Joins a lamp's upright stem to its level arm, and turns with them. Heights are from the hub's underside, which rests on a steel shim ring, 12 by 18 mm.

The stem is steel tube, 11.95 mm outside and 7 mm inside, its mouth flared to 9 mm. It comes up the axis and ends at 5 mm. The arm is brass tube, 10 mm outside and 7 mm inside. Its axis is at 11 mm, and its end is 5.3 mm from the hub's axis. Both joints are permanent and must not turn: a push at the arm's end gives 5 N m about the stem, and lifting the lamp gives 5.1 N m of bending.

A flat cord, 5.6 by 2.9 mm, goes from stem to arm and has to be led round the corner by hand, now and at each rewiring. A cap with an M10 x 0.5 thread, 3.5 mm long, closes the opening on top. Seen from all sides, in bright brass. 20,000 a year.

Two tubes meet at a right angle with a cord inside, so the hub is a small hollow room with three openings. It is turned from free-cutting brass bar, 18 mm across and 18.5 mm high, cross drilled for the arm, and polished and lacquered after silver brazing.

The stem enters a 12 mm bore, 5 mm deep. There the bore narrows to 9.5 mm, and this shoulder sets the stem's depth while leaving its flared mouth open. 

The arm's socket is 10.1 mm wide, which leaves 0.05 mm all round for the braze. In the round hub it is 3.7 mm deep above and below the tube and 2.2 mm at the sides. Taken as 3.3 mm, lifting shears the braze by 5100 / (π × 5² × 3.3) = 20 MPa. Its floor is 5.3 mm from the axis, and a 7 mm hole carries on the tube's bore.

The room is open at the top, right above the corner, so a hook can guide the cord. It is tapped M10 x 0.5, 4.3 mm deep, so the cap screws down fully.

The part in OpenSCAD (millimetres):

```openscad
// Post hub.

$fn = 96;

HUB_D = 18;
HUB_H = 18.5;
EDGE = 0.2;
HUB_ARM = 11;
STEM_D = 12;
STEM_IN = 5;
CAP_PITCH = 0.5;
CAP_L = 3.5;
CAP_D = 10;
ARM_D = 10;
ARM_WALL = 1.5;
ARM_END = 5.3;     // from the pivot to the socket's floor
BRAZE_GAP = 0.05;  // round the tube

function tap_depth(pitch, length) = round(10 * (length + 1.6 * pitch)) / 10;

CAP_TAP = tap_depth(CAP_PITCH, CAP_L);
height = HUB_H;
bore = STEM_D;
floor = STEM_IN;
arm = HUB_ARM;
cap = CAP_D;
eps = 0.01;

module blank() {
    r = HUB_D / 2;
    rotate_extrude()
        polygon([
            [0, 0],
            [r - EDGE, 0],
            [r, EDGE],
            [r, height - EDGE],
            [r - EDGE, height],
            [0, height]
        ]);
}

module body() {
    difference() {
        blank();

        translate([0, 0, -eps])
            cylinder(d = bore, h = floor + eps);
        translate([0, 0, floor - eps])
            cylinder(d = cap - CAP_PITCH, h = height - floor + 2 * eps);
        translate([0, 0, height - CAP_TAP])
            cylinder(d = cap, h = CAP_TAP + eps);

        for (cut = [[ARM_END, ARM_D / 2 + BRAZE_GAP], [0, ARM_D / 2 - ARM_WALL]])
            translate([cut[0], 0, arm])
                rotate([0, 90, 0])
                    cylinder(r = cut[1], h = HUB_D);
    }
}

body();
```
